Please design the front spar of a research aircraft's left inner wing. It runs from the body joint out to the kink, where the wing changes sweep. We build one a year.

Coordinates are x from the centreline, y aft of the nose, z from the chord plane. At the root the spar bolts to the front face, y 934, of a joint post, with M8 screws at x 498 and 522, z 97 and -51. From x 565 it must head 10.7 degrees aft, to meet the outer spar near x 1,260, y 1,062. There a splice fitting lies against its rear face, with four M8 screws at z 61, placed 85, 145, 205 and 265 mm back from the kink.

Formed plastic skins are glued to its top and bottom edges. The room between them shrinks from about 194 mm at the joint to 174 just past the bend and about 38 at the kink. The wing's cables cross the spar near x 690, between z 10 and 45.

Allow 2.2 kN m of bending at the post and 1.0 kN m at the innermost splice screw.

Plastic skins carry little, so the spar takes the bending alone. I make it one upright plate of 7075-T6, 8 mm thick, cut by laser, bent once and drilled. A milled spar would waste most of its block, and a joint at the bend would be one more thing to fail.

At the outer pair of root screws it is 187 mm deep, and 2.2 kN m gives 2,200,000 · 94 / 3,620,000 = 57 MPa across the screw holes. At the innermost splice screw it is about 90 mm deep and sees 93 MPa. From there on, the fitting takes over more of the load at each screw.

7075 cracks in a tight bend. I keep the inside radius at 64 mm, eight times the thickness.

Three round holes in the long leg, each a little over half the local depth, save mass near mid-height and leave about 100 MPa beside the last one. The first, 86 mm wide, also lets the wing's cables through. From the joint to the kink the edges follow the skins to give the glue a close fit, which makes the plate about 194 mm deep at the joint. Straight edges from the joint to the bend would be simpler, but at the joint they would stop 6 mm short of the upper skin and 16 mm short of the lower, too far for the glue.

The model, in build123d:

```python
"""Left inner front spar."""

import math
from functools import cache
from build123d import *

LEFT, RIGHT = HANDS = 1, -1
TOP, BELLY = FACES = 1, -1
FORE = (0, -1, 0)
AFT = (0, 1, 0)
EDGE_FIT = 0.05
CLEAR = {3: 3.4, 4: 4.5, 5: 5.5, 6: 6.6, 8: 8.4, 12: 12.5}
SWEEP = 32
CHORD = 610
TAN, COS, SIN = (f(math.radians(SWEEP)) for f in (math.tan, math.cos, math.sin))
APEX_Y = 210  # where the leading edges would meet
JOINT_X = 485
KINK_X = 1260
WING_Z = 62
KINK_Y = APEX_Y + TAN * KINK_X
RISE = WING_Z / (KINK_X - JOINT_X)
EDGE_HALF = 1.5  # half the thickness of a trailing edge
BODY_LENGTH, TAIL_SWEEP, TAIL_ROUND = 2286, 22, 20
NOSE_SLOPE, NOSE_ROUND, GLOVE_BLEND = 2.1, 160, 30
SHELL_WALL = 3.4
BODY_ROWS = {  # x, height, y of the crest, fullness ahead of it, hollowness behind it
    TOP: [(0, 188, 1050, 2.3, 1.7), (120, 184, 1060, 2.4, 1.8), (240, 167, 1080, 2.5, 2.0), (360, 141, 1105, 2.4, 2.2),
          (485, 122, 1130, 2.4, 2.5), (600, 114, 1150, 2.4, 2.7)],
    BELLY: [(0, 225, 940, 2.9, 1.5), (120, 220, 955, 2.9, 1.5), (240, 192, 1000, 2.4, 1.6), (360, 130, 1050, 2.2, 1.8),
            (485, 85, 1100, 2.4, 2.0), (600, 70, 1140, 2.4, 2.2)],
}
FRAME_T = 4
FRONT_FRAME_Y = 932
MID_FRAME_Y = 1543
REAR_FRAME_Y = 1787
POST_T = 25
POST_SCREW_X, POST_SCREW_EDGE = (13, 37), 12
POSTS = {"Front": (FRONT_FRAME_Y, 1), "Mid": (MID_FRAME_Y, -1), "Rear": (REAR_FRAME_Y, 1)}  # frame, side of it
PANEL_WALL = 2.7
SPAR_T = {"Front": 8, "Mid": 5, "Rear": 8, "Diagonal": 6}
SPAR_HOLES = {"Front": (130, 255, 370), "Mid": (120, 250, 370), "Rear": (), "Diagonal": (165, 305, 430, 535)}
SPAR_ROOT_X, SPAR_BEND_X, MID_SPAR_END_X, DIAGONAL_SHORT, DIAGONAL_SCREW_Z = 488, 565, 992, 42, (-20, 50)
HARD_BEND = 8  # 7075 bends to no less than 8 x its thickness
FITTING_Z = -1
FITTING_TIP_W = 22
FITTING_LEGS = {  # length, width at the root and first screw, inboard and outboard
    "Front": [(280, 44, 85), (280, 40, 85)], "Rear": [(120, FITTING_TIP_W, 36), (235, 34, 70)], "Diagonal": [(200, 34, 86)]}
INBOARD = 0
ROW_PITCH = 30
SPAR_ROW_START = 40
SPAR_ROW_COUNT = 9
DIAGONAL_ROW_START, DIAGONAL_ROW_PITCH, DIAGONAL_ROW_COUNT = 120, 60, 11
NORMAL_CHORD = CHORD * COS
SKIN_FRONT = 70
SKIN_REAR = 385
SKIN_REAR_H = 15.5
CREST_N = 195
CREST_H = {TOP: 32, BELLY: 27}
SKIN_R = {f: ((SKIN_REAR - CREST_N) ** 2 + (h - SKIN_REAR_H) ** 2) / (2 * (h - SKIN_REAR_H)) for f, h in CREST_H.items()}
FRONT_SPAR_N = 55
REAR_SPAR_N = 345
WEB_T = 3
FLAP_X = 540
FLAP_LENGTH = 680
FLAP_CHORD = 160
FLAP_HINGE_END = 100
SHOE_SCREW_Z = 6
SENSOR_LEAD_U = 80
SENSOR_LEAD_D = 5


def blend(rows, x):
    """The values of a table at x, on a smooth curve through its rows."""
    k = max([0, *(i for i in range(len(rows) - 1) if rows[i][0] <= x)])
    a, b, c, d = rows[max(k - 1, 0)], rows[k], rows[k + 1], rows[min(k + 2, len(rows) - 1)]
    step = c[0] - b[0]
    t = (x - b[0]) / step
    return [(1 + 2 * t) * (1 - t) ** 2 * b[i] + t * t * (3 - 2 * t) * c[i]
            + step * t * (1 - t) * ((1 - t) * (c[i] - a[i]) / (c[0] - a[0]) - t * (d[i] - b[i]) / (d[0] - b[0])) for i in range(1, len(b))]


def body_edges(x):
    """Leading and trailing edge of the centrebody: the forebody runs into the wing's glove."""
    forebody, glove = math.hypot(NOSE_SLOPE * x, NOSE_ROUND) - NOSE_ROUND, APEX_Y + TAN * math.hypot(x, TAIL_ROUND)
    tail = BODY_LENGTH - math.tan(math.radians(TAIL_SWEEP)) * (math.hypot(x, TAIL_ROUND) - TAIL_ROUND)
    return (forebody + glove - math.hypot(forebody - glove, GLOVE_BLEND)) / 2, tail


def body_zone(x, s, face):
    """y and z of the centrebody at the fraction s of its chord."""
    front, rear = body_edges(x)
    rows = BODY_ROWS[face]
    height, crest, full, hollow = blend([(-rows[1][0], *rows[1][1:]), *rows], abs(x))
    y = front + s * (rear - front)
    if y < crest:
        return y, face * height * math.sqrt(max(1 - ((crest - y) / (crest - front)) ** full, 0))
    v = (y - crest) / (rear - crest)
    return y, face * (height * (1 - hollow * v ** 2 + (hollow - 1) * v ** 3) + EDGE_HALF * v ** 2)


def aerofoil(n, face):
    """Height of the outer wing's section: a round nose, the arc of the skin, and a wedge."""
    radius = SKIN_R[face]
    if n > SKIN_REAR:
        return SKIN_REAR_H + (EDGE_HALF - SKIN_REAR_H) * (n - SKIN_REAR) / (NORMAL_CHORD - SKIN_REAR)
    if n >= SKIN_FRONT:
        return CREST_H[face] - radius + math.sqrt(radius ** 2 - (n - CREST_N) ** 2)
    height, rise, k = aerofoil(SKIN_FRONT, face), SKIN_FRONT * (CREST_N - SKIN_FRONT) / radius, max(n, 0) / SKIN_FRONT
    return 2 * (height - rise) * math.sqrt(k) + (2 * rise - height) * k


def panel_zone(x, s, face):
    """y and z of the inner wing, ruled from the body's side to the kink."""
    k = (abs(x) - JOINT_X) / (KINK_X - JOINT_X)
    root, kink = body_zone(JOINT_X, s, face), (KINK_Y + s * CHORD, WING_Z + face * aerofoil(s * NORMAL_CHORD, face))
    return tuple(a + k * (b - a) for a, b in zip(root, kink))


def skin(x, y, face, zone=None):
    """z of the skin over a point of the plan, and its outward normal."""
    zone = zone or (body_zone if abs(x) <= JOINT_X else panel_zone)

    def height(x, y):
        front, rear = zone(x, 0, face)[0], zone(x, 1, face)[0]
        return zone(x, (y - front) / (rear - front), face)[1]

    normal = Vector(height(x - 0.5, y) - height(x + 0.5, y), height(x, y - 0.5) - height(x, y + 0.5), 1)
    return height(x, y), normal.normalized() * face


def skin_z(x, y, face, depth=0, zone=None):
    z, normal = skin(x, y, face, zone)
    return z - depth / normal.Z


def inside_z(x, y, face, lining=0):
    """Where a frame or rib ends: just clear of the inside of the skin, or of what lines it."""
    return skin_z(x, y, face, (SHELL_WALL if abs(x) <= JOINT_X else PANEL_WALL) + lining + EDGE_FIT)


def seat(point, axis, across=None):
    return Location(Plane(origin=point, z_dir=axis, x_dir=across))


def steps(start, end, count):
    return [start + (end - start) * k / count for k in range(count + 1)]


def bores(places, diameter, depth, above=0):
    """Holes that go in at each place, against its z."""
    return [place * Solid.make_cylinder(diameter / 2, depth + above, Plane.XY.offset(-depth)) for place in places]


def room(plan, u, thickness, face, lining=0):
    """How far a plate that stands on plan(u, w) can reach toward the skin."""
    return face * min(face * inside_z(*plan(u, w), face, lining) for w in (-thickness / 2, thickness / 2))


def web(plan, start, end, thickness, top=None, bottom=None, tabs=(), top_lining=0):
    """The outline of an upright plate between the skins, or up to a straight top or bottom."""
    stations = steps(start, end, max(round((end - start) / 20), 6))
    with BuildSketch() as sketch:
        with BuildLine():
            rims = []
            for face, level in ((TOP, top), (BELLY, bottom)):
                if level is None:
                    rims.append(Spline(*[(u, room(plan, u, thickness, face, top_lining if face == TOP else 0)) for u in stations]))
                else:
                    rims.append(Line((start, level), (end, level)))
            for t in (0, 1):
                Line(rims[0] @ t, rims[1] @ t)
        make_face()
        for x, y, w, h in tabs:
            with Locations((x, y)):
                Rectangle(w, h)
    return sketch.sketch


def post_y(post):
    frame_y, side = POSTS[post]
    return frame_y + side * (FRAME_T + POST_T) / 2


def post_screws(spar):
    """Distance from the joint, and z."""
    top, bottom = spar_root(spar)
    heights = DIAGONAL_SCREW_Z if spar == "Diagonal" else (top - POST_SCREW_EDGE, bottom + POST_SCREW_EDGE)
    return [(x, round(z)) for x in POST_SCREW_X for z in heights]


TRAIL_SLOPE = (body_edges(JOINT_X)[1] - KINK_Y - CHORD) / (KINK_X - JOINT_X)  # the inner trailing edge sweeps forward
TRAIL_WAY = Vector(1, -TRAIL_SLOPE).normalized()
FLAP_ORIGIN = Vector(FLAP_X, panel_zone(FLAP_X, 1, TOP)[0] - FLAP_CHORD / TRAIL_WAY.X, RISE * (FLAP_X - JOINT_X))


def flap_frame(hand, level=False):
    """Origin at the inboard end of the flap's hinge; y runs aft in the wing's chord plane, or level."""
    hinge = Vector(1, -hand * TRAIL_SLOPE, hand * RISE)
    normal = hinge.cross(Vector(hand * TRAIL_SLOPE, 1, 0)) if level else (-hand * RISE, 0, 1)
    return seat((hand * FLAP_ORIGIN.X, FLAP_ORIGIN.Y, FLAP_ORIGIN.Z), normal, hinge)


def spar_corner(spar):
    if spar != "Diagonal":
        return Vector(SPAR_BEND_X, post_y(spar) - (POST_T + SPAR_T[spar]) / 2)
    y = post_y("Front") + (POST_T + SPAR_T[spar]) / 2
    return Vector(KINK_X + ((y - KINK_Y) * COS - REAR_SPAR_N - SPAR_T[spar] / 2) / SIN, y)


def spar_way(spar):
    """The front spar heads for the outer wing's; the mid and rear ones run along the flap's hinge."""
    target = Vector(KINK_X, KINK_Y + (FRONT_SPAR_N + WEB_T) / COS - SPAR_T["Front"] / 2)
    return {"Front": (target - spar_corner("Front")).normalized(), "Diagonal": Vector(COS, SIN)}.get(spar, TRAIL_WAY)


def aft_of(way):
    return Vector(-way.Y, way.X)


def spar_plan(spar):
    return lambda u, w: tuple(spar_corner(spar) + spar_way(spar) * u + aft_of(spar_way(spar)) * w)[:2]


def bent_plan(spar):
    """The same, but inboard of the corner it keeps to the root; u is still measured along the long leg."""
    corner, way, leg = spar_corner(spar), spar_way(spar), spar_plan(spar)
    return lambda u, w: leg(u, w) if u > 0 else (corner.X + (u - w * way.Y) / way.X, corner.Y + w)


def spar_setback(spar):
    """From the corner to either end of the bend."""
    return (HARD_BEND + 0.5) * SPAR_T[spar] * math.tan(math.acos(spar_way(spar).X) / 2)


def spar_root(spar):
    """The levels between which the spar is whole from the joint to the end of its bend; the post's screws are set from them."""
    plan, setback = spar_plan(spar), spar_setback(spar)
    return [face * math.floor(min(face * room(plan, u, SPAR_T[spar], face) for u in (-setback, setback + 10)) - 1) for face in FACES]


def kink_corner(spar):
    """Where the faces of the inner and outer spar that carry the kink fitting would meet."""
    spar, side, n = ("Front", 1, FRONT_SPAR_N + WEB_T) if spar == "Front" else ("Rear", -1, REAR_SPAR_N)
    start, way, normal = Vector(spar_plan(spar)(0, side * SPAR_T[spar] / 2)), spar_way(spar), Vector(-SIN, COS)
    return start + way * ((n - (start - Vector(KINK_X, KINK_Y)).dot(normal)) / way.dot(normal))


def spar_length(spar):
    if spar == "Mid":
        return round((MID_SPAR_END_X - SPAR_BEND_X) / TRAIL_WAY.X)
    return (kink_corner(spar) - spar_corner(spar)).dot(spar_way(spar))


def spar_side(spar):
    """An inner spar seen square to its long leg, x from the corner of its bend. Its edges follow the skins all the way."""
    plan, way, end = bent_plan(spar), spar_way(spar), spar_length(spar)
    start = (SPAR_ROOT_X - spar_corner(spar).X) * way.X - SPAR_T[spar] * abs(way.Y)  # just past the root's end
    with BuildSketch() as sketch:
        add(web(plan, start, end - (DIAGONAL_SHORT if spar == "Diagonal" else 6), SPAR_T[spar]))
        for u in SPAR_HOLES[spar]:
            high, low = (room(plan, u, SPAR_T[spar], face) for face in FACES)
            with Locations((u, round((high + low) / 2))):
                Circle(round((high - low) * 0.28), mode=Mode.SUBTRACT)
        if spar in FITTING_LEGS:
            with Locations(*[(end - u, WING_Z + FITTING_Z) for u in splice_row(spar, INBOARD)]):
                Circle(CLEAR[8] / 2, mode=Mode.SUBTRACT)
    return sketch.sketch


def edge_screw(x, y, way, d=4):
    """Through the upper skin into the edge of the plate that runs that way below it."""
    z, normal = skin(x, y, TOP)
    lean = normal.dot(aft_of(way))
    return seat((x, y, z + 0.95 * d * abs(lean)), normal - aft_of(way) * lean)


SPAR_ROW = [edge_screw(*spar_plan("Rear")(SPAR_ROW_START + k * ROW_PITCH, 0), TRAIL_WAY) for k in range(SPAR_ROW_COUNT)]
DIAGONAL_ROW = [edge_screw(*spar_plan("Diagonal")(DIAGONAL_ROW_START + k * DIAGONAL_ROW_PITCH, 0), spar_way("Diagonal"), 3)
                for k in range(DIAGONAL_ROW_COUNT)]
FLAP_HINGE_REACH = (FLAP_ORIGIN - spar_corner("Rear")).dot(aft_of(TRAIL_WAY)) - SPAR_T["Rear"] / 2


def flap_hinges(hand):
    return [flap_frame(hand, level=True) * Pos(hand * u, 0, 0) for u in (FLAP_HINGE_END, FLAP_LENGTH - FLAP_HINGE_END)]


def shoe_screws(hinges, reach):
    return [hinge * seat((0, -reach, z), FORE) for hinge in hinges for z in (SHOE_SCREW_Z, -SHOE_SCREW_Z)]


@cache
def inner_spar(spar):
    """A plate with one bend, from a joint post toward the kink"""
    corner, way, setback, thickness = spar_corner(spar), spar_way(spar), spar_setback(spar), SPAR_T[spar]
    with BuildPart() as part:
        with BuildSketch():
            with BuildLine():
                roots, ends = [], []
                for w in (-thickness / 2, thickness / 2):
                    roots.append(Vector(SPAR_ROOT_X, corner.Y + w))
                    ends.append(corner + way * spar_length(spar) + aft_of(way) * w)
                    straight = Line(roots[-1], corner + Vector(-setback, w))
                    bend = TangentArc(straight @ 1, corner + way * setback + aft_of(way) * w, tangent=(1, 0))
                    Line(bend @ 1, ends[-1])
                Line(*roots)
                Line(*ends)
            make_face()
        extrude(amount=150, both=True)
        extrude(Plane(corner, x_dir=way, z_dir=-aft_of(way)) * spar_side(spar), amount=100, both=True, mode=Mode.INTERSECT)
        add(bores([seat((JOINT_X + x, corner.Y, z), AFT) for x, z in post_screws(spar)], CLEAR[8], thickness, thickness), mode=Mode.SUBTRACT)
        if spar == "Diagonal":
            add(bores(DIAGONAL_ROW, 3, 13), mode=Mode.SUBTRACT)
        if spar == "Rear":
            add(bores(shoe_screws(flap_hinges(LEFT), FLAP_HINGE_REACH), CLEAR[4], 1, thickness + 1), mode=Mode.SUBTRACT)
            add(bores(SPAR_ROW, 4, 15), mode=Mode.SUBTRACT)
            add(bores([flap_hinges(LEFT)[1] * seat((-SENSOR_LEAD_U, -FLAP_HINGE_REACH, 0), FORE)], SENSOR_LEAD_D, 1, thickness + 1),
                mode=Mode.SUBTRACT)
    return part.part


def splice_row(spar, leg):
    length, _, first = FITTING_LEGS[spar][leg]
    return steps(first, length - 15, 3)


result = inner_spar('Front')
```
